Design the disposable cover that keeps a bead extractor's eight magnetic rods out of the samples.

Measure from the carrier's front face, which continues above its slot, and from the slot's roof. The slot is 12.2 mm wide, 1.8 high and 90 deep, over ledges 9.8 apart with 0.5 lead-ins. A 3.5 mm hole pierces the roof on the centreline, 4 mm in. The rods, 3.4 mm across at 9 mm pitch from 13 mm in, come down afterwards to 43 mm below the roof. Enter the square 8.2 mm wells beneath by 36 mm, 0.5 mm off their walls.

A gloved hand slides the cover in. It holds 10 N of pull, yet frees at under 10 N of thumb force. At most 25 mm may project.

It meets ethanol and buffers, and one autoclaving at 121 °C, unloaded. Limit: 6 g. We need 2,000,000 a year.

Rod and well settle the sleeves: 6.5 mm outside at the root, 5.4 at the dome, with a 0.6 mm wall. That leaves 0.85 mm to the well and 0.4 mm to the rod's end, before play in the slot.

Clear medical polypropylene survives the autoclave and can flex, so one injection shot also provides the latch. All faces draw along the sleeves, and a window over the leaf avoids slides.

An 11.8 × 1.5 mm flange rides in the slot. An 8 mm plinth, cored between the mouths, runs between the ledges. Two lugs stop on the front face.

The latch is a leaf rooted in the handle, with a 3 mm pin 18 mm from its root. The thumb presses between the two, so the pin sinks further than the thumb moves. Pulling puts the leaf in tension. It thickens from 1 mm at the pad to 1.7 mm at the root to spread the bending, and rests unstrained when latched. The handle projects 20.5 mm.

The model, in FreeCAD:

```python
"""Tip comb, drawn tips up.

The mouth face is at z = 0, 0.3 mm below the slot's roof when the flange rests on the ledges.
z grows toward the tips, which point down in use.
x = 0 is the axis of the innermost sleeve; the carrier's front face is at x = 76, and x grows toward the hand.
"""

import math
import FreeCAD as App
import Part
from FreeCAD import Vector

WALL = 1
DRAFT = 1
SHUT_OFF = 3  # draft round the latch, where steel shuts on steel
EDGE_R, CORNER_R = 0.2, 0.4
COUNT, PITCH = 8, 9
HEIGHT = 45.8
ROOT_D, TIP_D, DOME_H = 6.5, 5.4, 2
SLEEVE_WALL = 0.6
LEAD_IN = 0.5  # chamfer at each mouth
WEB_TOP = 5
WEB_T = 0.8
WIDTH, FLANGE_T = 11.8, 1.5
NOSE_X, NOSE_R = -7.5, 1
PLINTH_X, DECK_Z = -4.4, 3
PLINTH_W, POCKET_W = 8, 6.4
COLLAR_R = 3.6  # land round each mouth
NECK_W, NECK_R = 9.4, 0.7  # the plinth widens beside the latch and is rounded into the handle
GATES = (1.5 * PITCH, (COUNT - 2.5) * PITCH)
GATE_W, GATE_H, GATE_STUB = 1.5, 0.9, 0.25  # what is left of each gate
RECESS, RECESS_R = 0.3, 6  # the stubs lie sunk in the flange's far edge, clear of the groove
SHOULDER_X, END_X = 76, 96.5
SWEEP_L, SWEEP_H = 5.5, 1.5
LUG_H, LUG_ROOT, LUG_TIP = 1.7, 3.3, 2.2
SIDE_WALL = 1.5  # as far as the cheeks; the lugs are as thick
HOLLOW_R = 1.2  # where the neck's rails run into the side walls
PIN_X, PIN_D, PIN_H, PIN_LEAD = COUNT * PITCH, 3, 1.6, 0.4
PIN_CORE_D = 1.4  # the pin is cored from its back
TONGUE_T, LEAF_T, PAD_Z = 1.5, 1, -1.6
SCOOP_X, SCOOP_R = 85, 10
TAPER_X, BACK_R = 82.8, 12  # the leaf thickens from the pad toward its root, so that it bends evenly
LEAF_ROOT_X, SLIT_R = 90, 0.55  # it runs free between the cheeks as far as this
CRANK_X, CRANK_ANGLE, CRANK_R = 76.8, 45, 1
FLARE_X, FLARE_L = 79.3, 1.6
TONGUE_W, PAD_W, LEAF_W = 3.8, 4.8, 4
GAP, WINDOW_W = 0.7, 7.2  # round the tongue, and across the window at the pad
CHEEK_X = 85.7
CHEEK_GAP, CHEEK_T, CHEEK_Z = 1.2, 0.7, -0.8  # a thumb that presses on lands on the cheeks' edges
GUARD_R, GUARD_LEG, GUARD_TOP = 3.6, 1, 4.7
SLEEVES = [(i * PITCH, 0) for i in range(COUNT)]


def path(corners):
    """Edges in XY from corner to corner; a third number in a corner is its radius."""
    points = [Vector(c[0], c[1], 0) for c in corners]
    edges, start = [], points[0]
    for before, corner, after, c in zip(points, points[1:], points[2:], corners[1:]):
        if len(c) < 3:
            edges.append(Part.LineSegment(start, corner).toShape())
            start = corner
            continue
        r = c[2]
        u, v = (before - corner).normalize(), (after - corner).normalize()
        half = u.getAngle(v) / 2
        inward = (u + v).normalize()
        arc_start = corner + u * (r / math.tan(half))
        arc_end = corner + v * (r / math.tan(half))
        middle = corner + inward * (r / math.sin(half) - r)
        edges.append(Part.LineSegment(start, arc_start).toShape())
        edges.append(Part.Arc(arc_start, middle, arc_end).toShape())
        start = arc_end
    edges.append(Part.LineSegment(start, points[-1]).toShape())
    return edges


def nose(x, y):
    """The half circle toward the nose from (x, y) to (x, -y)."""
    return Part.Arc(Vector(x, y, 0), Vector(x - abs(y), 0, 0), Vector(x, -y, 0)).toShape()


def outline(side, round_nose=False):
    """A plan that is the same on both sides of the strip, from the corners of one side."""
    x, y = side[0][:2]
    corners = [(u, -v, *r) for u, v, *r in side] + side[::-1]
    if round_nose:
        return path(corners) + [nose(x, y)]
    first, *others, last = path([(x, 0), *corners, (x, 0)])
    start, end = last.valueAt(last.FirstParameter), first.valueAt(first.LastParameter)
    return others + [Part.LineSegment(start, end).toShape()]


def normal(edge, t):
    """The outward normal of an edge of a plan; plans run counterclockwise."""
    along = edge.tangentAt(t)
    return Vector(along.y, -along.x, 0)


def section(plan, z, out=0):
    """The wire of a plan at height z, with every side moved outward."""
    lift = Vector(0, 0, z)
    corners = []
    for before, edge in zip(plan[-1:] + plan[:-1], plan):
        a, b = normal(before, before.LastParameter), normal(edge, edge.FirstParameter)
        corners.append(edge.valueAt(edge.FirstParameter) + (a + b) * (out / (1 + a.dot(b))) + lift)
    edges = []
    for edge, start, end in zip(plan, corners, corners[1:] + corners[:1]):
        if isinstance(edge.Curve, Part.Circle):
            t = (edge.FirstParameter + edge.LastParameter) / 2
            middle = edge.valueAt(t) + normal(edge, t) * out + lift
            edges.append(Part.Arc(start, middle, end).toShape())
        else:
            edges.append(Part.LineSegment(start, end).toShape())
    return Part.Wire(edges)


def drafted(plan, z0, z1, angle, true_at=0):
    """A prism from z0 to z1 that has its plan at the height true_at; a positive angle narrows it upward."""
    slope = math.tan(math.radians(angle))
    return Part.makeLoft([section(plan, z, (true_at - z) * slope) for z in (z0, z1)], True, True)


def slab(edges):
    """A side view, drawn in XY, set upright and extruded across the whole strip."""
    face = Part.Face(Part.Wire(edges))
    face.rotate(Vector(0, 0, 0), Vector(1, 0, 0), 90)
    face.translate(Vector(0, WIDTH, 0))
    return face.extrude(Vector(0, -2 * WIDTH, 0))


def rising_arc(start, end):
    """An arc that leaves its start along x and rises to its end."""
    start, end = Vector(*start, 0), Vector(*end, 0)
    chord = end - start
    half = math.atan2(chord.y, chord.x)
    r = chord.Length / (2 * math.sin(half))
    middle = start + Vector(r * math.sin(half), r * (1 - math.cos(half)), 0)
    return Part.Arc(start, middle, end).toShape()


def circles(shape, d, z):
    """The full circles of a diameter at a height."""
    return [e for e in shape.Edges
            if abs(e.Length - math.pi * d) < 0.001 and abs(e.CenterOfMass.z - z) < 0.001]


def sleeve_form(inset, z0):
    """A tapered finger from z0 up, with a spherical cap: the sleeve's outside or, with an inset, its bore."""
    slope = (ROOT_D - TIP_D) / 2 / (HEIGHT - DOME_H - DECK_Z)
    dome_r = (TIP_D**2 / 4 + DOME_H**2) / (2 * DOME_H) - inset
    r, apex = TIP_D / 2 - inset, HEIGHT - inset
    z = apex - dome_r + math.sqrt(dome_r**2 - r**2)
    half = math.asin(r / dome_r) / 2
    top, rim = Vector(0, 0, apex), Vector(r, 0, z)
    middle = Vector(dome_r * math.sin(half), 0, apex - dome_r + dome_r * math.cos(half))
    sides = Part.makePolygon([top, Vector(0, 0, z0), Vector(r + slope * (z - z0), 0, z0), rim])
    profile = Part.Wire([*sides.Edges, Part.Arc(rim, middle, top).toShape()])
    return Part.Face(profile).revolve(Vector(0, 0, 0), Vector(0, 0, 1), 360)


def bores():
    """The rooms for the eight rods, each with its lead-in."""
    room = sleeve_form(SLEEVE_WALL, 0)
    r = max(v.X for v in room.Vertexes)
    room = room.fuse(Part.makeCone(r + LEAD_IN, r - LEAD_IN, 2 * LEAD_IN))
    return [room.translated(Vector(x, y, 0)) for x, y in SLEEVES]


def coring():
    """Pockets between the mouths; the last takes the leaf's tip."""
    half, reach = POCKET_W / 2, COLLAR_R + CORNER_R
    corner_y = half - CORNER_R
    corner_x = math.sqrt(reach**2 - corner_y**2)
    land_x, land_y = corner_x * COLLAR_R / reach, corner_y * COLLAR_R / reach
    toward = Vector(-corner_x / reach, corner_y / reach - 1, 0).normalize() * CORNER_R
    mid_x, mid_y = corner_x + toward.x, corner_y - toward.y

    def land(x, way):
        """A pocket's end round the mouth at x, on its right (1) or its left (-1)."""
        points = [(corner_x, half), (mid_x, mid_y), (land_x, land_y), (COLLAR_R, 0),
                  (land_x, -land_y), (mid_x, -mid_y), (corner_x, -half)]
        points = [Vector(x + way * u, way * v, 0) for u, v in points]
        return [Part.Arc(*points[i:i + 3]).toShape() for i in (0, 2, 4)]

    plans = []
    for x, _ in SLEEVES[:-1]:
        x0, x1 = x + corner_x, x + PITCH - corner_x
        plans.append([*land(x, 1), *path([(x0, -half), (x1, -half)]),
                      *land(x + PITCH, -1), *path([(x1, half), (x0, half)])])
    x = SLEEVES[-1][0]
    plans.append([*land(x, 1), *path([(x + corner_x, -half), (PIN_X, -half, CORNER_R),
                                      (PIN_X, half, CORNER_R), (x + corner_x, half)])])
    pockets = []
    for plan in plans:
        pocket = drafted(plan, 0, DECK_Z - WALL, DRAFT)
        rim = [e for e in pocket.Edges if e.CenterOfMass.z > DECK_Z - WALL - 0.01]
        pockets.append(pocket.makeFillet(EDGE_R, rim))
    return pockets


def under_deck(plan, inset=0):
    """All within a plan from the mouth face up to the deck, swept up at its end, or to an inset below it."""
    deck, top = DECK_Z - inset, DECK_Z + SWEEP_H - inset
    sweep = (END_X - SWEEP_L, deck)
    view = path([(END_X, top), (END_X, 0), (NOSE_X, 0), (NOSE_X, deck), sweep])
    block = slab(view + [rising_arc(sweep, (END_X, top))]).common(drafted(plan, 0, top, DRAFT))
    rim = [e for e in block.Edges if abs(e.CenterOfMass.y) < 0.01
           and e.CenterOfMass.z > deck and e.CenterOfMass.x > END_X - 2 * WALL]
    return block.makeFillet(EDGE_R, rim)  # runs on round both sides


def spine():
    """Plinth, neck and handle as one block."""
    plinth, neck, handle = PLINTH_W / 2, NECK_W / 2, WIDTH / 2
    side = [(PLINTH_X + plinth, plinth), (PIN_X - PITCH, plinth, NECK_R), (PIN_X - GUARD_R, neck, NECK_R),
            (SHOULDER_X, neck, NECK_R), (SHOULDER_X, handle, CORNER_R), (END_X, handle, CORNER_R)]
    return under_deck(outline(side, round_nose=True))


def hollow():
    """The handle's hollow; its side walls thin where the cheeks begin."""
    front, rear = WIDTH / 2 - SIDE_WALL, WIDTH / 2 - WALL
    side = [(SHOULDER_X + WALL, front, HOLLOW_R), (CHEEK_X - 2 * WALL, front, HOLLOW_R),
            (CHEEK_X, rear, HOLLOW_R), (END_X - WALL, rear, CORNER_R)]
    return under_deck(outline(side), WALL)


def leaf_side(extra=0):
    """One side of the leaf, with some extra: a round-ended tongue, the thumb pad and the spring behind it."""
    side = [(PIN_X, TONGUE_W), (FLARE_X, TONGUE_W), (FLARE_X + FLARE_L, PAD_W), (CHEEK_X, LEAF_W), (END_X, LEAF_W)]
    return [(x, width / 2 + extra) for x, width in side]


def slit_plan():
    """The slit round the leaf, in an opening that is wider at the pad and narrower between the cheeks."""
    tongue, pad, cheek = TONGUE_W / 2 + GAP, WINDOW_W / 2, LEAF_W / 2 + CHEEK_GAP
    side = [(PIN_X, tongue), (FLARE_X - GAP, tongue), (FLARE_X + FLARE_L - GAP, pad),
            (CHEEK_X, pad), (CHEEK_X, cheek), (LEAF_ROOT_X, cheek, SLIT_R),
            (LEAF_ROOT_X, LEAF_W / 2, SLIT_R), *leaf_side()[-2::-1]]
    return [*path([(x, -y, *r) for x, y, *r in side]), nose(PIN_X, -TONGUE_W / 2),
            *path(side[::-1]), nose(PIN_X, tongue)]


def back_plan():
    """The opening over the leaf's back: its edge runs in the slit, then along the cheeks."""
    step_x, cheek = (CHEEK_X + LEAF_ROOT_X) / 2, LEAF_W / 2 + CHEEK_GAP
    side = leaf_side(GAP / 2)[:-1]
    side += [(step_x, side[-1][1]), (step_x, cheek), (END_X, cheek)]
    return outline(side, round_nose=True)


def through_deck(plan):
    """The room that the cavity's steel takes within a plan, right through pad and guard."""
    return drafted(plan, PAD_Z - WALL, GUARD_TOP + WALL, -SHUT_OFF)


def above_leaf(prism, back=False):
    """All of a prism that lies above the leaf's face, or above its back: tongue, crank, pad and scoop."""
    tongue_z, pad_z, heel_x, r = (TONGUE_T, PAD_Z + LEAF_T, TAPER_X, BACK_R) if back else (0, PAD_Z, SCOOP_X, SCOOP_R)
    crank_x = CRANK_X + tongue_z * math.tan(math.radians(CRANK_ANGLE / 2))
    pad_x = crank_x + (tongue_z - pad_z) / math.tan(math.radians(CRANK_ANGLE))
    tip, crank = (PIN_X - GUARD_R, tongue_z), (crank_x, tongue_z, CRANK_R + tongue_z)
    pad, heel = (pad_x, pad_z, CRANK_R), (heel_x, pad_z)
    lip = (heel_x + r, pad_z + r)
    view = [*path([tip, crank, pad, heel]), rising_arc(heel, lip), *path([lip, (tip[0], lip[1]), tip])]
    return slab(view).common(prism)


def latch_pin(d, z0, z1):
    """A round pin from z0 to z1 that widens upward and has its diameter at height 0."""
    slope = math.tan(math.radians(DRAFT))
    return Part.makeCone(d / 2 + z0 * slope, d / 2 + z1 * slope, z1 - z0, Vector(PIN_X, 0, z0))


flange = outline([(NOSE_X, WIDTH / 2, NOSE_R), (SHOULDER_X + WALL, WIDTH / 2)])
guard = outline([(PIN_X, GUARD_R), (PIN_X + GUARD_LEG, GUARD_R)], round_nose=True)
cheeks = outline([(x, LEAF_W / 2 + CHEEK_GAP + CHEEK_T) for x in (CHEEK_X, END_X)])
leaf = outline(leaf_side(GAP / 2), round_nose=True)
sleeve = sleeve_form(0, DECK_Z)

# Flange, plinth and handle, hollowed from the mouth side
comb = drafted(flange, 0, FLANGE_T, DRAFT)
rim = [e for e in comb.Edges if e.CenterOfMass.z > FLANGE_T - 0.01 and e.CenterOfMass.x < SHOULDER_X]
comb = comb.makeFillet(EDGE_R, rim)
comb = comb.fuse(spine()).removeSplitter()
comb = comb.cut([hollow(), *coring()])

# Gate stubs, each in its recess
for x in GATES:
    y = WIDTH / 2 - RECESS
    recess = Part.makeCone(RECESS_R, RECESS_R + FLANGE_T * math.tan(math.radians(DRAFT)), FLANGE_T,
                           Vector(x, y + RECESS_R, 0))
    stub = Part.makeBox(GATE_W, 2 * GATE_STUB, GATE_H, Vector(x - GATE_W / 2, y - GATE_STUB, 0))
    comb = comb.cut(recess).fuse(stub).removeSplitter()

# Stop lugs on the side walls
lug_tip = SIDE_WALL / 2 - LUG_H * math.tan(math.radians(DRAFT))
lug = Part.makeLoft([
    section(outline([(SHOULDER_X, SIDE_WALL / 2), (SHOULDER_X + LUG_ROOT, SIDE_WALL / 2)]), 0),
    section(outline([(SHOULDER_X, lug_tip), (SHOULDER_X + LUG_TIP, lug_tip)]), -LUG_H),
], True, True)
lugs = [lug.translated(Vector(0, y, 0)) for y in ((WIDTH - SIDE_WALL) / 2, (SIDE_WALL - WIDTH) / 2)]
comb = comb.fuse(lugs).removeSplitter()

# Latch: guard, cheeks and leaf as solid blocks; the slit frees the leaf, and its back is cut to thickness
block_top = DECK_Z - WALL / 2  # within the deck
blocks = drafted(cheeks, CHEEK_Z, block_top, -DRAFT).fuse(drafted(leaf, PAD_Z, block_top, DRAFT))
comb = comb.fuse([drafted(guard, DECK_Z, GUARD_TOP, DRAFT, DECK_Z), above_leaf(blocks)]).removeSplitter()
comb = comb.cut(through_deck(slit_plan()))
comb = comb.cut(above_leaf(through_deck(back_plan()), back=True)).removeSplitter()

# Latch pin, rounded at its root, cored, and with its lead-in toward the nose
comb = comb.fuse(latch_pin(PIN_D, -PIN_H, 0)).removeSplitter()
comb = comb.makeFillet(EDGE_R, circles(comb, PIN_D, 0))
comb = comb.cut(latch_pin(PIN_CORE_D, WALL - PIN_H, DECK_Z))
comb = comb.cut(slab(path([(PIN_X, -PIN_H), (PIN_X - PIN_D / 2, PIN_LEAD - PIN_H),
                           (PIN_X - PIN_D / 2, -PIN_H), (PIN_X, -PIN_H)])))

# Sleeves, webs and bores
sleeves = [sleeve.translated(Vector(x, y, 0)) for x, y in SLEEVES]
sleeves[-1].rotate(Vector(*SLEEVES[-1], 0), Vector(0, 0, 1), 180)  # so that its seam, too, meets a web
comb = comb.fuse(sleeves).removeSplitter()
comb = comb.makeFillet(EDGE_R, circles(comb, ROOT_D, DECK_Z))
web = outline([(0, WEB_T / 2), ((COUNT - 1) * PITCH, WEB_T / 2)])
comb = comb.fuse(drafted(web, DECK_Z, WEB_TOP, DRAFT, DECK_Z)).removeSplitter()
comb = comb.cut(bores())

result = comb
Part.show(result)
```
